We need a clamp that grips a carbon arm tube, 38 mm outside, between two flat plates 42.5 mm apart. The tube runs midway between the plates and parallel to them.

Taking the tube's axis as datum: two M3 bolts pass through both plates, 22.5 mm to each side of the axis. A third M3 bolt passes through plates and tube on the axis itself; it sets the arm's angle and reach, and is used at one of an arm's two clamps. The tube is pushed in from one side after the clamp is in place, and must come out again for repair.

A hard landing loads the clamp with 700 N toward either plate. Across the tube there is room for 56 mm. It flies, so grams count. Each aircraft has twelve: 1,200 a year, all alike.

A block of 52 x 42.5 x 8 mm fills the gap between the plates, so the bolts that hold it also close it. It is milled from 6061-T6 flat bar and slit last, while the bore is still round.

The bore is 38.1 mm: the tube slides in with 0.1 mm of play, helped by a 0.5 mm chamfer on the entry side. One 2.4 mm slit, on one side only, lets the bolt there take up that play; the other side stays solid. At 700 N the tube bears on 8 x 38 mm with about 2.3 MPa.

The bolt holes are 3.4 mm. The hole on the axis is 3.1 mm, since it locates, and every clamp has it so that one piece serves both places. A 5.8 mm hole in each corner removes metal and leaves at least 0.9 mm around it, at the bore's chamfer.

The model, in FreeCAD:

```python
"""Root clamp. A slit collar, lying flat: the tube comes in from +z, and the plates lie toward +y and -y."""

import FreeCAD as App
import Part
from FreeCAD import Vector

ARM_D = 38
CLAMP_W, CLAMP_T, CLAMP_H, CLAMP_SLIT, CLAMP_PITCH = 52, 8, 21.25, 2.381, 45
CLAMP_BORE, CLAMP_LEAD, CROSS_HOLE = ARM_D + 0.1, 0.5, 3.1  # a bolt through the inner clamp clocks the arm and sets its reach
CLAMP_CORE_D, CLAMP_CORES = 5.8, (32.6, 33.4)  # a hole lightens each corner
CLEAR = {2: 2.4, 2.5: 2.9, 3: 3.4, 4: 4.5, 5: 5.5}

clamp = Part.makeBox(CLAMP_W, 2 * CLAMP_H, CLAMP_T, Vector(-CLAMP_W / 2, -CLAMP_H, -CLAMP_T / 2))
clamp = clamp.makeFillet(1, [e for e in clamp.Edges if e.BoundBox.ZLength > CLAMP_T / 2])

holes = [Part.makeCylinder(CLAMP_BORE / 2, 2 * CLAMP_T, Vector(0, 0, -CLAMP_T))]
for x in (-CLAMP_CORES[0] / 2, CLAMP_CORES[0] / 2):
    for y in (-CLAMP_CORES[1] / 2, CLAMP_CORES[1] / 2):
        holes.append(Part.makeCylinder(CLAMP_CORE_D / 2, 2 * CLAMP_T, Vector(x, y, -CLAMP_T)))
clamp = clamp.cut(holes)

rim = [e for e in clamp.Edges
       if isinstance(e.Curve, Part.Circle) and e.Curve.Radius > ARM_D / 2 and e.CenterOfMass.z > 0]
clamp = clamp.makeChamfer(CLAMP_LEAD, rim)

clamp = clamp.cut(Part.makeBox(CLAMP_W, CLAMP_SLIT, 2 * CLAMP_T, Vector(0, -CLAMP_SLIT / 2, -CLAMP_T)))
for x, d in ((-CLAMP_PITCH / 2, CLEAR[3]), (CLAMP_PITCH / 2, CLEAR[3]), (0, CROSS_HOLE)):
    clamp = clamp.cut(Part.makeCylinder(d / 2, 3 * CLAMP_H, Vector(x, -1.5 * CLAMP_H, 0), Vector(0, 1, 0)))

result = clamp
Part.show(result)
```
